Fourteen of these members tie the two sides of a small electric test car's frame together, and with ten cars a year that makes 140. Each runs square between two parallel steel tubes of 25 mm diameter whose axes lie 300 mm apart. The hardest-worked one holds a gearbox mount: it is pulled with 1.5 kN square to its axis, through its centreline, 48 mm to one side of its middle. The car runs outdoors through puddles.

The pull sets the section. Taken as a beam on two supports, the tube sees 1,500 x 102 x 198 / 300 = 101 N m. A 22 x 1.5 mm tube has a section modulus of 464 mm3, so that is 218 MPa, which S355 carries with a margin of 1.6. A 16 mm tube with the same wall would reach 445 MPa and yield.

The neighbours are steel, so I weld it in. Both ends are notched to the 25 mm tubes, which lets the weld run all round without a gap to fill. The notches leave 275 mm along the middle of the tube and 288 mm at the tips. Both notches lie the same way, so the piece can go in either way round, and one sawn and notched length serves all fourteen places. It is powder coated with the frame.

CAD program (build123d, mm):

```python
"""Cross tube."""

from math import radians, tan
from build123d import *

RAIL, POST, BRACE, STAY = (25, 2), (22, 1.5), (19, 1.5), (16, 1.5)  # tube: diameter, wall
ARM_TUBE, DIAGONAL_TUBE = (22, 5), (22, 3)
SHEET_T = 1.9
LUG_T = 4.76
FRAME_X = 150
BOTTOM_Z, WAIST_Z, TOP_Z = 158, 400, 465
HOOP_Y = 303
BOTTOM_RAIL_Y, WAIST_RAIL_Y, TAIL_RAIL_Y, NOSE_RAIL_Y = (-30, 1185), (-120, 1185), (-110, 325), (915, 1185)
STRUT_Y = (858, 955)
LUG_REACH = 35
CAGE_X, CAGE_Z = 72, 710
CAGE_Y = (62, 268, 540, 975)  # rear foot, the two bends, front foot
BEND_R = 45
MID_RAIL_Z, SIDE_STAY_Z, BOW_Z = 610, (492, 576), 745
STAND_FOOT_Z, STAND_TIP, STAND_R = 542, (-28, 676), 32  # tip: y, z
POD = ((FRAME_X, 815), (465, 705), (465, 410), (405, 330), (FRAME_X, 330))  # the steered tyre stays 25 mm off, ISO 13854's gap for fingers
FLOOR_Z = BOTTOM_Z + RAIL[0] / 2
FLOOR_TOP = FLOOR_Z + SHEET_T
KINGPIN_X = 380
KINGPIN_LEAN = 10
PIVOT_X = FRAME_X + LUG_REACH
ARM_L = KINGPIN_X - PIVOT_X
LOWER_ARM_L = (ARM_L, ARM_L + round((WAIST_Z - BOTTOM_Z) * tan(radians(KINGPIN_LEAN))))
ARM_SPREAD, ARM_END, ARM_FORK = 165, 32, 50  # between the eyes; from the ball to the leg's end and to the fork
DIAGONAL_ANGLE, DIAGONAL_AIM, DIAGONAL_KNEE = 25, 6, 60  # it meets its eye nearly square, so that the weld goes all round
EYE_D = 30
CUP_D = 46
DECK_Z = 563
X, Y, Z = Vector(1, 0, 0), Vector(0, 1, 0), Vector(0, 0, 1)
CUT = Mode.SUBTRACT


def axial(origin, z_dir, x_dir=None):
    """The place of a piece by its own z axis."""
    return Location(Plane(origin, x_dir=x_dir, z_dir=z_dir))


def flat(origin, x_dir, y_dir):
    """The place of a piece by its own x axis and the side on which its y axis lies."""
    return Location(Plane(origin, x_dir=x_dir, z_dir=Vector(x_dir).cross(Vector(y_dir))))


def spot(place, x=0, y=0, z=0):
    return (place * Pos(x, y, z)).position


def heading(place, way):
    return spot(place, *way) - spot(place)


def member(a, b, size, *meets):
    """A tube from node a to node b, and the tubes (node, direction, size) that its ends are notched to."""
    a, b = Vector(a), Vector(b)
    place = flat(a, b - a, meets[0][1] if meets else Z if abs((b - a).Z) < 1 else X)
    return described(place, [a, b], size, 0, meets)


def bent(points, size, radius, *meets):
    """The same for a tube that is bent in one plane through points."""
    points = [Vector(p) for p in points]
    return described(flat(points[0], points[1] - points[0], points[2] - points[1]), points, size, radius, meets)


def described(place, points, size, radius, meets):
    back = place.inverse()
    return {"place": place, "path": [spot(back, *p) for p in points], "size": size, "radius": radius,
            "notches": [(spot(back, *node), heading(back, Vector(way).normalized()), other[0]) for node, way, other in meets]}


LEAN = Vector(CAGE_X - FRAME_X, 0, CAGE_Z - TOP_Z).normalized()


def cage(y, z):
    """A point in the leaning side of the cage."""
    return Vector(FRAME_X + (z - TOP_Z) * LEAN.X / LEAN.Z, y, z)


def sided(vector, side):
    x, y, z = vector
    return Vector(side * x, y, z)


CAGE = [cage(y, z) for y, z in zip(CAGE_Y, (TOP_Z, CAGE_Z, CAGE_Z, TOP_Z))]
REAR_SLOPE, FRONT_SLOPE = CAGE[1] - CAGE[0], CAGE[2] - CAGE[3]


def on_rear_slope(z):
    return CAGE[0] + REAR_SLOPE * ((z - TOP_Z) / REAR_SLOPE.Z)


def on_front_slope(z):
    return CAGE[3] + FRONT_SLOPE * ((z - TOP_Z) / FRONT_SLOPE.Z)


def rail(span, z):
    return member((FRAME_X, span[0], z), (FRAME_X, span[1], z), RAIL)


def between_rails(a, b, size, corner=False):
    return member(a, b, size, (a, Y, RAIL), (b, Y, RAIL), *([(a, X, POST), (b, X, POST)] if corner else []))


def across(node, way, other):
    return member(node, sided(node, -1), STAY, (node, way, other), (sided(node, -1), sided(way, -1), other))


def arch(node, tip, way, radius):
    return bent([node, tip, sided(node, -1)], STAY, radius, (node, way, POST), (sided(node, -1), sided(way, -1), POST))


def lower_leg(length):
    return member((-length, 0, 0), (0, 0, 0), ARM_TUBE, ((-length, 0, 0), Y, (EYE_D,)), ((0, 0, 0), Z, (CUP_D,)))


def diagonal(length):
    root, crotch = Vector(-length, ARM_SPREAD + DIAGONAL_AIM), (-ARM_FORK, 0, 0)
    return bent([root, root + X.rotate(Axis.Z, -DIAGONAL_ANGLE) * DIAGONAL_KNEE, crotch], DIAGONAL_TUBE, BEND_R, (root, Y, (EYE_D,)), (crotch, X, ARM_TUBE))


DECK_CROSS_Z = DECK_Z - LUG_T / 2
POD_NODES = [Vector(x, y, WAIST_Z) for x, y in POD]
POD_POST_TOP = Vector(POD[1][0], 0, WAIST_Z)
MID_RAIL_ENDS = cage(HOOP_Y, MID_RAIL_Z), on_front_slope(MID_RAIL_Z)
SIDE_STAY_ENDS = cage(HOOP_Y, SIDE_STAY_Z[0]), on_rear_slope(SIDE_STAY_Z[1])
LEG_ENDS = cage(HOOP_Y, TOP_Z), cage(HOOP_Y, CAGE_Z)
TUBES = {
    "Bottom rail": rail(BOTTOM_RAIL_Y, BOTTOM_Z),
    "Waist rail": rail(WAIST_RAIL_Y, WAIST_Z),
    "Tail rail": rail(TAIL_RAIL_Y, TOP_Z),
    "Nose rail": rail(NOSE_RAIL_Y, TOP_Z),
    "Cross tube": between_rails((-FRAME_X, 0, 0), (FRAME_X, 0, 0), POST),
    "Post": between_rails((FRAME_X, 0, BOTTOM_Z), (FRAME_X, 0, WAIST_Z), POST),
    "Short post": between_rails((FRAME_X, 0, WAIST_Z), (FRAME_X, 0, TOP_Z), BRACE),
    "Corner post": between_rails((FRAME_X, 0, BOTTOM_Z), (FRAME_X, 0, WAIST_Z), BRACE, corner=True),
    "Short corner post": between_rails((FRAME_X, 0, WAIST_Z), (FRAME_X, 0, TOP_Z), BRACE, corner=True),
    "Nose strut": between_rails((FRAME_X, STRUT_Y[0], WAIST_Z), (FRAME_X, STRUT_Y[1], TOP_Z), STAY),
    "Pod rail": bent(POD_NODES, POST, BEND_R, (POD_NODES[0], Y, RAIL), (POD_NODES[-1], Y, RAIL)),
    "Pod post": member((POD_POST_TOP.X, 0, FLOOR_TOP), POD_POST_TOP, STAY, (POD_POST_TOP, Y, POST)),
    "Cage rail": bent(CAGE, POST, BEND_R, (CAGE[0], Y, RAIL), (CAGE[3], Y, RAIL)),
    "Cage leg": member(*LEG_ENDS, BRACE, (LEG_ENDS[0], Y, RAIL), (LEG_ENDS[1], Y, POST)),
    "Mid rail": member(*MID_RAIL_ENDS, STAY, (MID_RAIL_ENDS[0], LEAN, BRACE), (MID_RAIL_ENDS[1], FRONT_SLOPE, POST)),
    "Side stay": member(*SIDE_STAY_ENDS, STAY, (SIDE_STAY_ENDS[0], LEAN, BRACE), (SIDE_STAY_ENDS[1], REAR_SLOPE, POST)),
    "Rear deck tube": across(cage(HOOP_Y, DECK_CROSS_Z), LEAN, BRACE),
    "Front deck tube": across(on_front_slope(DECK_CROSS_Z), FRONT_SLOPE, POST),
    "Roof bow": arch(LEG_ENDS[1], (0, HOOP_Y, BOW_Z), Y, STAND_R),
    "Antenna stand": arch(on_rear_slope(STAND_FOOT_Z), (0, *STAND_TIP), REAR_SLOPE, STAND_R),
    # the wishbone's tubes lie about its ball joint
    "Wishbone leg": member((-ARM_L, 0, 0), (-ARM_END, 0, 0), ARM_TUBE, ((-ARM_L, 0, 0), Y, (EYE_D,))),
    "Wishbone diagonal": diagonal(ARM_L),
    "Rear lower leg": lower_leg(LOWER_ARM_L[0]),
    "Front lower leg": lower_leg(LOWER_ARM_L[1]),
    "Front lower diagonal": diagonal(LOWER_ARM_L[1]),
}
plan = TUBES["Cross tube"]

d, wall = plan["size"]
with BuildPart() as part:
    with BuildSketch(Plane.YZ):
        Circle(d / 2)
        Circle(d / 2 - wall, mode=CUT)
    if plan["radius"]:
        with BuildLine():
            FilletPolyline(*[(p.X, p.Y) for p in plan["path"]], radius=plan["radius"])
        sweep()
    else:
        extrude(amount=plan["path"][1].X)
    for node, way, notch in plan["notches"]:
        with Locations(axial(node, way) * Rot(0, 0, 45)):
            Cylinder(notch / 2, 4 * notch, mode=CUT)

result = part.solids().sort_by(SortBy.VOLUME)[-1]
```
